- Keeps a pool cleaner's 24 V, 100 W motor dry, 1.8 m deep (IP68), and holds it in the hull.
- Datum: the shaft's axis, midway between the ends; y along it, z up (mm).
- Stator: can 63 × 70, from y −50 to 20, not to turn under 0.6 N m; a 9 boss for its leads stands 2.5 out of the rear face at z −21.
- Shaft: 10 across.
- Circuit board: 60 across, y 48.4 to 50, plugs and loose leads in front of it.
- End caps at y ±62: pilots 67.9, O-rings 64 × 2.5 on 64.2 spigots at y ±54 to 58, four M4 bolts on radius 42 at 45°.
- Cord gland: M16 × 1.5, pointing up at y 31, z 41, with a 16 × 1.5 O-ring; pulled up with 200 N.
- Hull: four bosses for 4.2 screws at (±45, ±40), tops at z −2.
- 12,000 a year.

Press fit and O-rings need true bores, and the shell must stay stiff in warm water. Glass-filled polypropylene takes up almost none. I mould the housing, then bore the stator's seat and both mouths, and tap the gland's port.

The seat is 62.92 mm for the 63 mm can, in a wall about 3 mm thick. The can stops against a cross wall 2.5 mm thick, and a hole there takes the lead boss, which keys it. From that wall a tube runs back round the shaft and keeps the loose leads off it.

The mouths are 68 mm, which squeezes the O-rings by (2.5 − 1.9) / 2.5 = 24 per cent. A sloped lead-in guides them. The 4 mm flanges take the bolts.

Four 4 mm feet carry the cord's pull, mostly the two nearer the gland, with 200 × 71 / 80 / 2 = 89 N each. At 10 mm from the shell that is about 20 MPa, and gussets above and below lower it.

The model, in build123d:

```python
"""Motor housing."""

from math import cos, radians, sin, tan
from build123d import *

WALL = 2.5
DRAFT = 0.6
UP = (0, 0, 1)
DOWN = (0, 0, -1)
OUT = (1, 0, 0)
AFT = (0, 1, 0)
SIDES = (1, -1)
CLEAR = 4.6
CABLE_Y = 31
FOOT_AT = (45, 40)
FOOT_T = 4
HOUSING_Y, HOUSING_R, COLLAR_R, NECK_Z, GLAND_D = 62, 34.6, 36.6, 41, 16
SEAL_R = 34
SPIGOT_R = 32.1
SEAL_Y = 54.2
SEAL_LEAD = (0.7, 2)
GLAND_SEAT = 19.8
GLAND_SEAT_H = 1.15
BOLT_R = 42
BOLT_HOLE = 4.5
FLANGE_T = 4
STATOR_R, STATOR_FROM, STATOR_TO = 31.5, -50, 20
STATOR_SEAT, LEAD_R, LEAD_BOSS = 2 * STATOR_R - 0.08, 21, 9  # the can is pressed in; the boss of its leads keys it
BOARD_Y = 50
BOARD_T = 1.6


def slope(angle):
    return tan(radians(angle))


def four(x, y):
    return [(sx * x, sy * y) for sx in SIDES for sy in SIDES]


def polar(r, angle):
    return r * cos(radians(angle)), r * sin(radians(angle))


def both(shape):
    """A feature of one end or side, and the same turned to the other."""
    return [shape, shape.rotate(Axis.Z, 180)]


def corners(shape):
    return [*both(shape), *both(shape.mirror(Plane.YZ))]


def post(at, way, d, length, draft=DRAFT):
    """A round post or core pin, d across where it starts, that narrows along its way."""
    if not draft:
        return Solid.make_cylinder(d / 2, length, Plane(at, z_dir=way))
    return Solid.make_cone(d / 2, d / 2 - length * slope(draft), length, Plane(at, z_dir=way))


def pad(plane, w, h, length, draft=DRAFT, r=0):
    """A rib or pocket, w by h on its plane, that narrows along the plane's normal."""
    with BuildPart() as feature:
        for z, less in ((0, 0), (length, length * slope(draft))):
            with BuildSketch(plane.offset(z)):
                if r:
                    RectangleRounded(w - 2 * less, h - 2 * less, r - less)
                else:
                    Rectangle(w - 2 * less, h - 2 * less)
        loft(ruled=True)
    return feature.part.solid()


def level(x, y, z, way=UP):
    return Plane((x, y, z), x_dir=OUT, z_dir=way)


def turned(points):
    """A solid of revolution about z through (radius, z) points."""
    with BuildPart() as solid:
        with BuildSketch(Plane.XZ):
            with BuildLine():
                Polyline(*points, close=True)
            make_face()
        revolve(axis=Axis.Z)
    return solid.part


def housing_bores(stock=0.0):
    """The room for the board, and the room for the stator. Between them stands a wall, with a tube that keeps the leads off the shaft."""
    wall, tube_end, seat = STATOR_TO + WALL, BOARD_Y - BOARD_T - 1, STATOR_SEAT / 2 - stock
    mouth = [(SPIGOT_R + 0.3, SEAL_Y), (SEAL_R - stock, SEAL_Y), (SEAL_R - stock, HOUSING_Y - SEAL_LEAD[1] * (1 + stock / SEAL_LEAD[0])), (SEAL_R + SEAL_LEAD[0], HOUSING_Y), (0, HOUSING_Y)]
    rear = turned([(0, tube_end), (7.2, tube_end), (7.5, wall), (31.9, wall), *mouth])
    front = turned([(0, tube_end), (5.6, tube_end), (5.9, STATOR_TO), (seat - (0.65 if stock else 0), STATOR_TO), (seat, STATOR_FROM + 1.5 + 2 * stock), (SPIGOT_R + 0.1, STATOR_FROM),
                    *[(r, -y) for r, y in mouth]])
    return rear.rotate(Axis.X, -90), front.rotate(Axis.X, -90) + post((0, STATOR_TO, -LEAD_R), AFT, LEAD_BOSS + 0.3, WALL)


def bolt_places():
    return [polar(BOLT_R, angle) for angle in range(45, 360, 90)]


def bolt_holes(end):
    return [post((x, end * HOUSING_Y, z), (0, -end, 0), BOLT_HOLE, FLANGE_T + 0.5) for x, z in bolt_places()]


port = GLAND_D
stock = 0.0

with BuildPart() as housing:
    collar = [(0, HOUSING_Y), (COLLAR_R, HOUSING_Y), (COLLAR_R, SEAL_Y - 1), (HOUSING_R, SEAL_Y - 4)]
    add(turned([*collar, (HOUSING_R - 0.4, STATOR_TO), *[(r, -y) for r, y in collar[::-1]]]).rotate(Axis.X, -90))
    add(post((0, CABLE_Y, NECK_Z), DOWN, 25, 15, -1))
    with BuildPart(mode=Mode.PRIVATE) as flange:
        with BuildSketch(Plane.XZ.offset(-HOUSING_Y)):
            RectangleRounded(72, 71, 6)
        extrude(amount=FLANGE_T + 1)
        add(pad(level(0, HOUSING_Y + 1.7, 0), 71.2, 2 * FLANGE_T + 4, 36) + pad(level(0, HOUSING_Y + 1.7, 0, DOWN), 71.2, 2 * FLANGE_T + 4, 36), mode=Mode.INTERSECT)
    add(both(flange.part))
    for x, y in four(*FOOT_AT):
        with BuildSketch():
            with Locations((x * 0.92, y)):
                RectangleRounded(21, 17, 3)
            with Locations((x, y)):
                Circle(CLEAR / 2, mode=Mode.SUBTRACT)
        extrude(amount=FOOT_T / 2, both=True)
    with BuildPart(mode=Mode.PRIVATE) as gusset:
        for way in (UP, DOWN):
            add([pad(level(39, FOOT_AT[1] + s * 7, 0, way), 20, 2.2, 16) for s in SIDES])
        add(turned([(0, -16), (30, -16), (49, -1), (49, 1), (30, 16), (0, 16)]).translate((0, FOOT_AT[1], 0)), mode=Mode.INTERSECT)
    add(corners(gusset.part))
    add([*housing_bores(stock), *bolt_holes(1), *bolt_holes(-1)], mode=Mode.SUBTRACT)
    add(post((0, CABLE_Y, NECK_Z), DOWN, GLAND_SEAT, GLAND_SEAT_H), mode=Mode.SUBTRACT)
    add(post((0, CABLE_Y, NECK_Z), DOWN, port, 13, 0), mode=Mode.SUBTRACT)  # M16 x 1.5 for the gland

result = housing.part
```
